- Covers the mains electronics of a bench gel unit and carries its liquid tank. Datum: centre of the bottom rim; x to the rear, z up.
- Tank: centred at x = 20, underside at z = 18, 162 mm wide along x there. A channel 163 wide and 22 high runs under its middle. Full and pressed by a hand it bears down with 45 N.
- Light from below must reach a 150 x 150 mm gel over the tank's centre, through a plate 159 x 157 x 3 and two sheets 155 x 153 x 2.
- Chassis floor: top at z = 1.2; M3 screws rise at x = -52, 20, 92 and y = ±98. Rear panel at x = 138, 45 high.
- Keypad at the front: 204 x 57 x 0.58, its circuit board 9 below the face.
- Two 12 mm sockets at x = 123.5, y = ±90.
- Salt buffer gets spilled on it.
- 1,500 a year.

Mains parts under a wet tank call for an insulating, flame-retardant cover without joints, so it is one ABS V0 moulding with 2.5 mm walls. All openings lie along the pull, which avoids slides. Only the six keypad-board pilots, square to the 11° console, are drilled afterwards.

A hump 161 mm wide fills the tank's channel with 1 mm of play a side and brings the light close to the gel. Its 152 x 150 mm window has a stepped rebate: the two sheets lie on the lower ledge, and the 3 mm plate closes them in, flush with the top.

Four ribs carry the tank at z = 18, clear of the saddle's floor at 9. Four more centre it with about 0.6 mm a side and slope back 20° above to lead it in.

The rear opening, 116 x 42 mm, has a hood with a gutter 4 mm deep that sends spills to both sides. Six bosses take threaded inserts for the chassis screws.

The part in build123d (millimetres):

```python
"""Shell."""

from functools import cache
from math import cos, radians, sin, tan
from build123d import *

DRAFT, RIB_DRAFT = 1, 0.5


def lean(height, angle=DRAFT):
    return height * tan(radians(angle))


def grid(xs, ys):
    return [(x, y) for x in xs for y in ys]


def both(value, about=0):
    return about - value, about + value


BASE_L = 293
BASE_W = 220
WALL = 2.5
SKIRT_Z, SKIRT_LEAN, DIAGONAL_Z, LEDGE = 21, 3, 73.5, 1.5
CONSOLE_X, CONSOLE_Z, CONSOLE_W, CONSOLE_TILT = -135.5, 62.3, 210, 11
SADDLE_X, SADDLE_L, SADDLE_Z, SADDLE_LEAN = 20, 166, 9, 5.5
RIDGE_Z, REAR_LEAN = 74, 6
HUMP_W, HUMP_Z = 161, 39.5  # the lit bridge under the gel platform
LIGHT_L, LIGHT_W, CLEAR_T, FILTER_T, CLEAR_LAP, FILTER_LAP = 152, 150, 3, 2, 3.5, 1.5  # the window takes in the whole gel
CLEAR_Z = HUMP_Z - CLEAR_T
FILTER_Z = CLEAR_Z - 2 * FILTER_T - 0.2  # the seat of diffuser and filter
TANK_Z, REST_Y, LEAD_IN = 18, 102, 20  # the tank stands on four ribs, and slopes on four more guide it in
NOTCH_W, NOTCH_H, GUTTER_H, GUTTER_T = 116, 42, 4, 1.6  # hooded opening for the rear panel
SOCKET_X, SOCKET_Y, SOCKET_D = 123.5, 90, 12
BASE_SCREWS = grid((SADDLE_X, *both(72, SADDLE_X)), both(98))
CONSOLE = Plane((CONSOLE_X, 0, CONSOLE_Z), x_dir=(0, -1, 0), z_dir=(-sin(radians(CONSOLE_TILT)), 0, cos(radians(CONSOLE_TILT))))
OVERLAY_L, OVERLAY_W, OVERLAY_R, OVERLAY_Y, OVERLAY_T = 204, 57, 4, 33.5, 0.3
DISPLAY_AT, DISPLAY_L, DISPLAY_W, LENS_LAP, LENS_T = (-41, 21), 25, 13, 3, 1
MEMBRANE_T = 0.28
KEYPAD_T = OVERLAY_T + MEMBRANE_T
ROUND_KEYS = {"mode": (11, 33), "start": (65, 33), "light": (84, 33)}
ARROW_KEYS = {"up": (29, 31.5, 90), "down": (45.5, 35, -90)}
KEYS = ROUND_KEYS | {name: at[:2] for name, at in ARROW_KEYS.items()}
LAMPS, LAMP_D = [(7 + 21 * i, 49.5) for i in range(3)] + [(84, 44.5)], 3
BOARD_DEPTH = 9
PLUNGER_D = 3.5
CONTROL_SCREWS, PILOT_D, PILOT_L, POST_D = grid((-61, 17.5, 70), (14, 50)), 2.3, 6.9, 7.4
SHEET_T = 1.2
CHASSIS_REAR = 138
TANK_W = 162


@cache
def block(length, width, wide_z, narrow_z, radius=0, draft=DRAFT):
    """A drafted block, length along x, that has its full size at wide_z."""
    with BuildPart() as part:
        with BuildSketch(Plane.XY.offset(wide_z)):
            RectangleRounded(length, width, radius) if radius else Rectangle(length, width)
        extrude(amount=narrow_z - wide_z, taper=draft)
    return part.part


@cache
def post(diameter, wide_z, narrow_z, draft=DRAFT):
    """A drafted boss or core pin."""
    with BuildPart() as part:
        with BuildSketch(Plane.XY.offset(wide_z)):
            Circle(diameter / 2)
        extrude(amount=narrow_z - wide_z, taper=draft)
    return part.part


def turned(*profile):
    """A round piece from its (radius, z) outline."""
    with BuildPart() as part:
        with BuildSketch(Plane.XZ):
            Polygon(*profile, align=None)
        revolve(axis=Axis.Z)
    return part.part


def sloped(part, foot, angle):
    """Cuts a guide's -x side away above foot, at angle to the upright."""
    return part.split(Plane(foot, z_dir=(1, 0, -lean(1, angle))))


def saddle_wall(side, z):
    return SADDLE_X + side * (SADDLE_L / 2 + lean(z - SADDLE_Z, SADDLE_LEAN)), z


@cache
def shell_body(inset=0):
    """The base as a solid, or the room that lies inset inside it."""
    under, half = -2 * WALL, BASE_W / 2
    front = lambda z: (-BASE_L / 2 + lean(z, SKIRT_LEAN), z)
    rear = lambda z: (BASE_L / 2 - lean(z, REAR_LEAN), z)
    toe = (front(SKIRT_Z)[0] + LEDGE, SKIRT_Z + 1)
    peak = saddle_wall(-1, (CONSOLE_Z + lean(saddle_wall(-1, 0)[0] - CONSOLE_X, CONSOLE_TILT)) / (1 + lean(lean(1, SADDLE_LEAN), CONSOLE_TILT)))
    corners = [Vector(x, half - lean(z) - LEDGE, z) for x, z in (toe, peak)] + [Vector(CONSOLE_X, CONSOLE_W / 2, CONSOLE_Z)]
    cheek = Plane(corners[0], z_dir=(corners[2] - corners[0]).cross(corners[1] - corners[0]))
    with BuildPart() as body:
        with BuildSketch(Plane.XZ):  # console wedge
            Polygon((toe[0], SADDLE_Z), saddle_wall(-1, SADDLE_Z), peak, (CONSOLE_X, CONSOLE_Z), toe, align=None)
            offset(amount=-inset, kind=Kind.INTERSECTION)
        extrude(amount=half)
        mirror(about=Plane.XZ)
        split(bisect_by=cheek.offset(-inset), keep=Keep.BOTTOM)
        with BuildSketch(Plane.XZ):  # skirt, saddle and rear ridge
            Polygon(front(under), rear(under), rear(RIDGE_Z), saddle_wall(1, RIDGE_Z), saddle_wall(1, SADDLE_Z), saddle_wall(-1, SADDLE_Z), saddle_wall(-1, DIAGONAL_Z), front(SKIRT_Z), align=None)
            offset(amount=-inset, kind=Kind.INTERSECTION)
        extrude(amount=half, both=True)
        split(bisect_by=Plane((0, half - inset, 0), z_dir=(0, 1, lean(1))), keep=Keep.BOTTOM)
        split(bisect_by=Plane.XZ, keep=Keep.BOTTOM)
        mirror(about=Plane.XZ)
        if not inset:
            fillet([e for e in body.edges() if e.center().Z > 0 and not e.is_interior and e.length > 5], 0.6)
        with Locations((SADDLE_X, 0)):
            add(block(SADDLE_L + 24, HUMP_W + 2 * (lean(HUMP_Z) - inset), 0, HUMP_Z - inset))
            for lap, seat in ((CLEAR_LAP, CLEAR_Z), (FILTER_LAP, FILTER_Z)):  # stepped rebate
                add(block(LIGHT_L + 2 * (lap + inset) + 0.8, LIGHT_W + 2 * (lap + inset) + 0.8, HUMP_Z + 1, seat - inset, 3 + inset), mode=Mode.SUBTRACT)
        if not inset:
            split(bisect_by=Plane.XY)
    return body.part


def rear_notch():
    return Pos(BASE_L / 2 + 20, 0) * block(60, NOTCH_W, -1, NOTCH_H, draft=3)


def hood():
    """Stands out over the mains parts; its gutter leads spills off to both sides"""
    roof = NOTCH_H + WALL
    with BuildPart() as part:
        with BuildSketch(Plane.XZ):
            edge, lip = BASE_L / 2 - lean(roof + GUTTER_H, RIB_DRAFT), BASE_L / 2 - lean(roof, RIB_DRAFT) - GUTTER_T
            Polygon((BASE_L / 2, 0), (edge, roof + GUTTER_H), (lip + lean(GUTTER_H), roof + GUTTER_H), (lip, roof), (CHASSIS_REAR, roof), (CHASSIS_REAR, 0), align=None)
        extrude(amount=NOTCH_W, both=True)
        add(block(2 * BASE_L, NOTCH_W + 2 * WALL, -1, RIDGE_Z, draft=3), mode=Mode.INTERSECT)
    return part.part


def shell_moulding():
    with BuildPart() as shell:
        add([shell_body(), hood()])
        guide = sloped(Pos(6, 0) * block(12, 2, HUMP_Z - 1, HUMP_Z + 24, draft=RIB_DRAFT), (0, 0, HUMP_Z + 5), LEAD_IN)
        with Locations((SADDLE_X, 0)), PolarLocations(TANK_W / 2 + 1, 2), Locations(*[(0, y) for y in both(50)]):  # ribs that centre the tank
            add(guide)
        with Locations(grid(both(50, SADDLE_X), both((REST_Y + HUMP_W / 2 - 1) / 2))):  # ribs that carry the tank under its troughs
            add(block(2.2, REST_Y - HUMP_W / 2 + 1, SADDLE_Z - 1, TANK_Z))
        add(shell_body(WALL), mode=Mode.SUBTRACT)
        add(rear_notch(), mode=Mode.SUBTRACT)
        with BuildSketch(Plane.XY.offset(HUMP_Z)):  # light window
            with Locations((SADDLE_X, 0)):
                RectangleRounded(LIGHT_L, LIGHT_W, 3)
        extrude(amount=FILTER_Z - 2 * WALL - HUMP_Z, mode=Mode.SUBTRACT)
        with Locations(*[(SOCKET_X, y, RIDGE_Z) for y in both(SOCKET_Y)]):
            Hole(SOCKET_D / 2 + 0.1, 2 * WALL)
        with Locations(BASE_SCREWS):  # bosses for the inserts
            add(post(8, SADDLE_Z - WALL, SHEET_T))
            add(post(4, SHEET_T, SADDLE_Z - 1.8, draft=0), mode=Mode.SUBTRACT)
        for y in (-86, 0, 86):  # ribs that stand on the chassis
            add((Pos(-BASE_L / 2 + 5, y) * block(12, 2, CONSOLE_Z - 10, SHEET_T, draft=RIB_DRAFT)) & shell_body(WALL / 2))
        with BuildSketch(CONSOLE):
            with Locations((0, OVERLAY_Y)):
                RectangleRounded(OVERLAY_L + 0.6, OVERLAY_W + 0.6, OVERLAY_R + 0.3)
        extrude(amount=-KEYPAD_T, mode=Mode.SUBTRACT)
        with BuildSketch(CONSOLE.offset(-KEYPAD_T - LENS_T)):  # seat of the lens; it lies along the pull, like the openings and bosses
            with Locations(DISPLAY_AT):
                RectangleRounded(DISPLAY_L + 2 * LENS_LAP + 0.6, DISPLAY_W + 2 * LENS_LAP + 0.8, 1)
        extrude(amount=WALL, dir=(0, 0, 1), mode=Mode.SUBTRACT)
        with BuildSketch(CONSOLE.offset(-WALL / 2)):
            with Locations(*KEYS.values()):
                Circle(PLUNGER_D / 2 + 0.8)
            with Locations(LAMPS):
                Circle(LAMP_D / 2 + 0.5)
            with Locations(DISPLAY_AT):
                RectangleRounded(DISPLAY_L, DISPLAY_W + LENS_LAP, 1)
        extrude(amount=WALL, dir=(0, 0, 1), both=True, mode=Mode.SUBTRACT)
        for x, y in CONTROL_SCREWS:
            boss = post(POST_D, 9, -4).moved(Pos(CONSOLE.from_local_coords((x, y, 2 - BOARD_DEPTH))))
            add(boss.split(CONSOLE.offset(-BOARD_DEPTH)).split(CONSOLE.offset(-WALL + 0.5), Keep.BOTTOM))
    return shell.part


with BuildPart() as shell:
    add(shell_moulding())
    with Locations(CONSOLE.offset(-BOARD_DEPTH)), Locations(CONTROL_SCREWS):  # drilled square to the console
        add(turned((0, 0), (PILOT_D / 2, 0), (PILOT_D / 2, PILOT_L), (0, PILOT_L + 0.3 * PILOT_D)), mode=Mode.SUBTRACT)

result = shell.part
```
